We need the vertical main shaft of a turntable, 20 a year. Heights are from the floor.

- Yoke adapter: sits on a face at 550, with twelve M12 on Ø220 and an 8 mm dowel at radius 110. A locking sleeve, bore 120, grips the shaft from 566 to 590; the adapter ends at 596.
- Main bearings: bore 180, from 419 to 501, with an M180 × 3 locknut below. A fixed cap over them, bore 195, reaches up to 515.
- Motor hub: bore 140, from 296 to 384, key 20 × 12 × 50, M130 × 2 locknut below.
- Lower bearings: bore 120, from 202 to 246, M120 × 2 locknut below.
- Encoder hub: bore 112, meets the shaft's end at 170 with six M8 on Ø92.

The locknuts have tab washers. A Ø66 slip ring and its cables run inside. The shaft carries 7 kN down, 425 N·m of torque and 700 N·m of bending, and turns at 200°/s. All but the adapter goes on from below.

Everything below the yoke goes on from one end, so the diameters fall step by step from 180 to 140, 130, 120 and 112 mm. A Ø194 shoulder rests on the upper bearing, and the Ø250 flange above it is 25 mm thick, tapped right through for the M12 screws.

The shaft is turned from solid 42CrMo4 round bar, Ø260, and drilled through before it is bored: rolled hollow bar of that size has a wider bore than 72 mm. Its bearing seats are ground. The 72 mm bore gives the slip ring 3 mm all round.

Strength is no issue. Taking Ø125 at the 7.5 mm deep keyway, 425 N·m gives about 1.2 MPa. The key's hub side sees 6.1 kN on 30 × 4.5 mm, or 45 MPa.

Each thread has a relief groove that reaches 2 mm under the clamped part, so the nut can close fully. Three milled slots take the washers' inner tabs. The top end is a 46 mm spigot of Ø119.92 for the locking sleeve.

The model, in CadQuery:

```python
"""Outer shaft."""

import math
import cadquery as cq

PITCH = {3: 0.5, 4: 0.7, 5: 0.8, 6: 1, 8: 1.25, 10: 1.5, 12: 1.75, 16: 2, 20: 2.5}  # ISO 261 coarse
DRILL_POINT = 140
EDGE = 0.5
PLAY = 0.08
WIDE_PLAY = 0.2
PILOT_FIT = 0.04  # comes off the pilot that centres the encoder hub: fine-turned or ground to IT7


def stepped(*steps):
    """Half section from steps (diameter, from z, to z): up the outside, then down the bore."""
    return [(d / 2, z) for d, *ends in steps for z in ends]


AXIS_Z = 1400  # crossing of the axes above the floor
YOKE_BOTTOM = -850
DECK_Z = 505
SPACER_L = 16
CAP_SPIGOT = 4
HUB_COLLAR = 8
DOWEL_D = 8
DOWEL_IN = 12
THREAD_RELIEF = 2.5
MAIN_BEARING, LOWER_BEARING = (180, 250, 33), (120, 165, 22)
MAIN_NUT, HUB_NUT, LOWER_NUT = (180, 3, 210, 27, 16, 5), (130, 2, 155, 21, 12, 5), (120, 2, 145, 20, 12, 5)
MAIN_WASHER, HUB_WASHER, LOWER_WASHER = (180, 200, 222, 2.5, 20, 5.6), (130, 145, 161, 2, 14, 4.6), (120, 135, 151, 2, 14, 4.6)
OUTER_MOTOR = (310, 231, 190, 80)
SOLE_Z = AXIS_Z + YOKE_BOTTOM
OUTER_FLANGE_D = 250
OUTER_FLANGE_T = 25
OUTER_SHOULDER_D = 194
OUTER_BORE = 72
MAIN_TOP = DECK_Z - CAP_SPIGOT
MAIN_Z = MAIN_TOP - 2 * MAIN_BEARING[2] - SPACER_L
HUB_SEAT_D, OUTER_STACK_Z = 140, 296
OUTER_STACK_END = OUTER_STACK_Z + OUTER_MOTOR[3]
HUB_TOP = OUTER_STACK_END + HUB_COLLAR
KEY, KEY_SEAT, KEY_Z = (20, 12, 50), 7.5, 344  # DIN 6885 A
LOWER_Z, LOWER_SHOULDER_D, OUTER_PILOT_D, OUTER_END = 202, 127, 112, 170
LOWER_TOP = LOWER_Z + 2 * LOWER_BEARING[2]
OUTER_THREADS = [(nut[0], nut[1], z, z - washer[3] - nut[3] - 1)
                 for nut, washer, z in ((MAIN_NUT, MAIN_WASHER, MAIN_Z), (HUB_NUT, HUB_WASHER, OUTER_STACK_Z), (LOWER_NUT, LOWER_WASHER, LOWER_Z))]
EXPANDER = (120, 134, 24)
ADAPTER_L = 46


def blind_hole(d, depth, drill, run_out):
    """Cutter for a tapped or reamed hole, down from the origin. depth: of the full diameter or the thread."""
    drilled = depth + run_out
    point = drill / 2 / math.tan(math.radians(DRILL_POINT / 2))
    return (
        cq.Workplane("XZ")
        .polyline([(0, 1), (d / 2, 1), (d / 2, -depth), (drill / 2, -depth), (drill / 2, -drilled), (0, -drilled - point)])
        .close()
        .revolve(360, (0, 0), (0, 1))
        .val()
    )


def chamfered(section):
    """The half section with a lead-in on every square outside corner."""
    points = []
    for a, b, c in zip(section[-1:] + section, section, section[1:] + section[:1]):
        come, go = (cq.Vector(b) - cq.Vector(a)).normalized(), (cq.Vector(c) - cq.Vector(b)).normalized()
        if come.cross(go).z > 0.99:
            points += [(b[0] - EDGE * come.x, b[1] - EDGE * come.y), (b[0] + EDGE * go.x, b[1] + EDGE * go.y)]
        else:
            points.append(b)
    return points


def relief(d, pitch, root):
    """Groove at the root of a locknut's thread: diameter, from z, to z. It reaches 2 under what the nut clamps."""
    return d - 1.5 * pitch, root + 2 - THREAD_RELIEF * pitch, root + 2


OUTER_SECTION = stepped(
    (OUTER_PILOT_D - PILOT_FIT, OUTER_END, OUTER_THREADS[2][3]), (LOWER_BEARING[0], OUTER_THREADS[2][3], LOWER_TOP),
    (LOWER_SHOULDER_D, LOWER_TOP, OUTER_THREADS[1][3]), (HUB_NUT[0], OUTER_THREADS[1][3], OUTER_STACK_Z + 2),
    (HUB_SEAT_D - PLAY, OUTER_STACK_Z + 2, HUB_TOP), (MAIN_BEARING[0] - 10, HUB_TOP, OUTER_THREADS[0][3]),
    (MAIN_BEARING[0], OUTER_THREADS[0][3], MAIN_TOP), (OUTER_SHOULDER_D, MAIN_TOP, SOLE_Z - OUTER_FLANGE_T),
    (OUTER_FLANGE_D, SOLE_Z - OUTER_FLANGE_T, SOLE_Z), (EXPANDER[0] - PLAY, SOLE_Z, SOLE_Z + ADAPTER_L), (OUTER_BORE, SOLE_Z + ADAPTER_L, OUTER_END))

shaft = cq.Workplane("XZ").polyline(chamfered(OUTER_SECTION)).close().revolve(360, (0, 0), (0, 1))

for thread_d, pitch, root, _ in OUTER_THREADS:
    d, z0, z1 = relief(thread_d, pitch, root)
    shaft = shaft.cut(
        cq.Workplane("XY", origin=(0, 0, z0)).circle((thread_d + 1) / 2).circle(d / 2).extrude(z1 - z0)
    )

# flange: M12 through, and a reamed dowel hole
sole = cq.Workplane("XY", origin=(0, 0, SOLE_Z))
flange_screws = sole.polarArray(110, 15, 360, 12).circle(12 / 2).extrude(-OUTER_FLANGE_T - 1)
flange_dowel = blind_hole(DOWEL_D, DOWEL_IN, DOWEL_D - 0.2, 2).moved(cq.Location((110, 0, SOLE_Z)))
shaft = shaft.cut(flange_screws).cut(cq.Workplane(obj=flange_dowel))

# lower end: M8 for the encoder hub
hub_screw = blind_hole(8, 18, round(8 - PITCH[8], 1), 3 * PITCH[8])
hub_screws = (
    cq.Workplane(cq.Plane((0, 0, OUTER_END), (1, 0, 0), (0, 0, -1)))
    .polarArray(46, 30, 360, 6)
    .eachpoint(lambda loc: hub_screw.moved(loc), useLocalCoordinates=True)
)
shaft = shaft.cut(hub_screws)

KEY_SLOT = ((HUB_SEAT_D / 2 - KEY_SEAT, 0, KEY_Z), (KEY[2], KEY[0]))
TAB_SLOTS = [((bore / 2 - deep - WIDE_PLAY, 0, (start + end) / 2), (end - start + wide + 3, wide + 0.5))
             for (bore, *_, wide, deep), start, end in ((MAIN_WASHER, HUB_TOP, MAIN_Z), (HUB_WASHER, LOWER_TOP, OUTER_STACK_Z), (LOWER_WASHER, OUTER_END, LOWER_Z))]

for floor, size in (KEY_SLOT, *TAB_SLOTS):
    shaft = shaft.cut(
        cq.Workplane(cq.Plane(floor, (0, 0, 1), (1, 0, 0))).slot2D(*size).extrude(KEY[1])
    )

result = shaft
```
